A hand-fitted pin locks the robot's weapon, and this part leads it through the body wall. Take the wall's outer face as datum. The wall is 3 mm titanium with a 12.2 mm hole, and the part is to become one with it.

Inside, a ring on the weapon's hub turns with its outer face 11 mm in and its inner face 16 mm in. The ring has 8.4 mm holes. The bought pin is 8 mm in diameter, with a 12 mm shoulder. Its locking balls catch 20 mm from that shoulder and must come out behind the ring with little slack.

The weapon's drive can push on the pin with 6 N m, or 110 N at the ring's 54.5 mm radius. People fit the pin in a hurry, often at an angle. We need one a year.

The pin's 20 mm grip sets the outside length. The ring's inner face lies 16 mm in, so a 3.5 mm flange leaves 0.5 mm of slack for the balls.

The guide is turned from titanium grade 2, because it is welded into a titanium wall. The 18 mm flange stops it against the outer face and gives the weld an edge. The 12 mm body fits the hole with 0.2 mm of play and runs 7.5 mm inward, which leaves 3.5 mm to the turning ring. The pin is thus held close to where the ring pushes it, over nearly 10 mm of bore.

The bore is 8.1 mm, drilled to size after welding so that heat can't close it. A 90° countersink, 10.4 mm wide, funnels the pin in and still leaves the 12 mm shoulder a seat.

CAD program (FreeCAD, mm):

```python
"""Lock guide. z = 0 is the wall's outer face; the mouth funnels the lock pin in."""

import FreeCAD as App
import Part
from FreeCAD import Vector

LEAD_IN = 0.5
LOCK_MOUTH_D = 10.4
GUIDE_D, GUIDE_L, GUIDE_BORE, GUIDE_FLANGE_D, GUIDE_FLANGE_T = 12, 7.5, 8.1, 18, 3.5  # guide and ring fill the pin's grip but for 0.5

mouth_depth = (LOCK_MOUTH_D - GUIDE_BORE) / 2  # 90 degree countersink

# Half section as (radius, z), up the bore and down the outside
section = [
    (GUIDE_BORE / 2, -GUIDE_L),
    (GUIDE_BORE / 2, GUIDE_FLANGE_T - mouth_depth),
    (LOCK_MOUTH_D / 2, GUIDE_FLANGE_T),
    (GUIDE_FLANGE_D / 2 - LEAD_IN, GUIDE_FLANGE_T),
    (GUIDE_FLANGE_D / 2, GUIDE_FLANGE_T - LEAD_IN),
    (GUIDE_FLANGE_D / 2, 0),
    (GUIDE_D / 2, 0),
    (GUIDE_D / 2, -GUIDE_L + LEAD_IN),
    (GUIDE_D / 2 - LEAD_IN, -GUIDE_L),
]
points = [Vector(r, 0, z) for r, z in section]
profile = Part.Face(Part.makePolygon(points + points[:1]))
guide = profile.revolve(Vector(0, 0, 0), Vector(0, 0, 1), 360)

result = guide
Part.show(result)
```
